- The dark window in a toy robot's helmet: two green eye lamps shine through it, and nothing shows when they are off.
- Datum: the helmet's centre, y to the rear, z up.
- Helmet skin: an ellipsoid with half axes of 29.2 (x), 33.2 (y) and 31.3 mm (z), 2 mm thick. The visor's face continues it. This is the helmet's front half; the rear half parts from it at y = 0 and goes on after the visor.
- Opening: an oval 48 × 31 mm, centred at z = -3.9, widening inward by 1 degree a side.
- Two helmet bosses end at y = -12.8, at x = 0, z = 16.6 and -23.6, for 2 mm screws driven from behind.
- A lamp board is held by the same screws; its front face lies at y = -11.6.
- A flat film mask, 33 × 29.8 mm, needs carrying at y = -20, centred at z = -3.9.
- Load: thumbs and knocks; it must not come out forwards. 100,000 a year.

Children press and knock this window, so I choose smoked polycarbonate, injection moulded, for its toughness and its tint. The face is 1.6 mm thick, follows the helmet's skin and has 0.1 mm of play in the opening.

It goes in from behind. A flange behind the helmet's wall laps the opening by 1.5 mm above and below, so the visor cannot leave forwards. At the sides the helmet curves away and the lap is only about 0.1 mm.

Two webs, 5.2 mm wide at their rear ends and 1.3 mm thick, run back from the flange to screw tabs. The tabs are 1.2 mm thick, which fills the space between the bosses and the lamp board, so one pair of screws holds both. The webs' sides lean 3 degrees, because the mould's core shuts on its cavity there. Two ribs, 14 mm wide, end at y = -20 and carry the mask. They are 0.7 mm thick there and, with their draft, up to 0.9 mm at the face, which keeps within the usual limit of 0.6 of its 1.6 mm. Ribs of 1.1 mm would grow to 1.3 mm, 0.8 of the face, and two sink marks would show on the dark front.

The part in FreeCAD (millimetres):

```python
"""Visor."""

import math

import FreeCAD as App
import Part
from FreeCAD import Vector

WALL = 2.0
DRAFT, RIB_DRAFT = 1.0, 0.6
SHUT_LEAN = 3  # of the webs' sides, where the mould's core shuts on its cavity
CLEAR_D = 2.3
HELMET_X, HELMET_Z, HELMET_Y = 29.2, 31.3, 33.2
VISOR_X, VISOR_H, VISOR_Z, VISOR_WALL, VISOR_LAP = 24, 15.5, -3.9, 1.6, (0.3, 1.5)
FACE_SCREWS = [(0, 16.6), (0, -23.6)]
FACE_Y = -11.6
TAB_T = 1.2
WEB_W = 5.2
MASK_Y = -20


def slope(degrees):
    return math.tan(math.radians(degrees))


def rectangle(x0, x1, z0, z1, y):
    corners = [(x0, z0), (x1, z0), (x1, z1), (x0, z1), (x0, z0)]
    return Part.makePolygon([Vector(x, y, z) for x, z in corners])


def ellipsoid(x, y, z):
    stretch = App.Matrix()
    stretch.scale(x, y, z)
    return Part.makeSphere(1).transformGeometry(stretch)


def helmet_ball(inset=0.0):
    return ellipsoid(HELMET_X - inset, HELMET_Y - inset, HELMET_Z - inset)


def visor_oval(wider=0.0, higher=0.0):
    """The visor's outline drawn through the helmet's face, widening inward."""
    sections = []
    for y in (-37, -11.5):
        more = (y + 25) * slope(DRAFT)
        ellipse = Part.Ellipse(
            Vector(VISOR_X + wider + more, y, VISOR_Z),
            Vector(0, y, VISOR_Z + VISOR_H + higher + more),
            Vector(0, y, VISOR_Z),
        )
        sections.append(Part.Wire([ellipse.toShape()]))
    return Part.makeLoft(sections, True, True)


def visor_cone(wider, higher, inset):
    """A cone from the helmet's centre through the visor's outline, inset under the skin: an edge that it cuts stands square to the skin."""
    edge = []
    for turn in (k * math.pi / 16 for k in range(32)):
        x, z = (VISOR_X + wider) * math.sin(turn), VISOR_Z - (VISOR_H + higher) * math.cos(turn)
        depth = (HELMET_Y - inset) * math.sqrt(1 - (x / (HELMET_X - inset)) ** 2 - (z / (HELMET_Z - inset)) ** 2)
        edge.append(Vector(x / depth, -1, z / depth))
    sections = []
    for depth in (12, 35):
        curve = Part.BSplineCurve()
        curve.interpolate(
            Points=[Vector(p.x * depth, p.y * depth, p.z * depth) for p in edge],
            PeriodicFlag=True,
            Parameters=[float(k) for k in range(33)],
        )
        sections.append(Part.Wire([curve.toShape()]))
    return Part.makeLoft(sections, True, True)


def visor_webs():
    """For each screw tab of the visor: the z of its web's outer and inner face, and of the screw."""
    return [(VISOR_Z + up * (VISOR_H + 1.75), VISOR_Z + up * (VISOR_H + 0.45), z) for up, (_, z) in zip((1, -1), FACE_SCREWS)]


hollow = visor_oval(-VISOR_WALL, -VISOR_WALL).common(helmet_ball(VISOR_WALL))
hollow = hollow.fuse(helmet_ball(WALL + 1.4))

visor = visor_oval(-0.1, -0.1).common(helmet_ball())
visor = visor.fuse(helmet_ball(WALL + 0.05))
visor = visor.common(visor_cone(*VISOR_LAP, WALL))
visor = visor.cut(hollow)

# Two webs run back from the flange to the screw tabs; beside each stands a rib that the light mask is stuck to,
# thin enough to leave no sink mark on the face
for outer, inner, z in visor_webs():
    lean, half = math.copysign(20 * slope(RIB_DRAFT), z), WEB_W / 2 + 20 * slope(SHUT_LEAN)
    web = Part.makeLoft([
        rectangle(-WEB_W / 2, WEB_W / 2, inner, outer, FACE_Y),
        rectangle(-half, half, inner - lean, outer - lean, FACE_Y - 20),
    ], True, True)
    web = web.common(helmet_ball(WALL + 0.3))

    low, high = sorted((inner - math.copysign(4.1, z), inner - math.copysign(3.4, z)))
    grow = 14 * slope(RIB_DRAFT)
    rib = Part.makeLoft([
        rectangle(-7, 7, low, high, MASK_Y),
        rectangle(-7 - grow, 7 + grow, low - grow, high + grow, MASK_Y - 14),
    ], True, True)
    rib = rib.common(helmet_ball(VISOR_WALL / 2))

    middle = (inner + outer) / 2
    sides = Part.makePolygon([
        Vector(2.3, FACE_Y, z),
        Vector(2.3, FACE_Y, middle),
        Vector(-2.3, FACE_Y, middle),
        Vector(-2.3, FACE_Y, z),
    ])
    end = Part.Arc(
        Vector(-2.3, FACE_Y, z),
        Vector(0, FACE_Y, z + math.copysign(2.3, z)),
        Vector(2.3, FACE_Y, z),
    ).toShape()
    tab = Part.Face(Part.Wire(sides.Edges + [end])).extrude(Vector(0, -TAB_T, 0))
    tab = tab.cut(Part.makeCylinder(CLEAR_D / 2, TAB_T + 2, Vector(0, FACE_Y + 1, z), Vector(0, -1, 0)))

    visor = visor.multiFuse([web.fuse(tab).removeSplitter(), rib])

result = visor
Part.show(result)
```
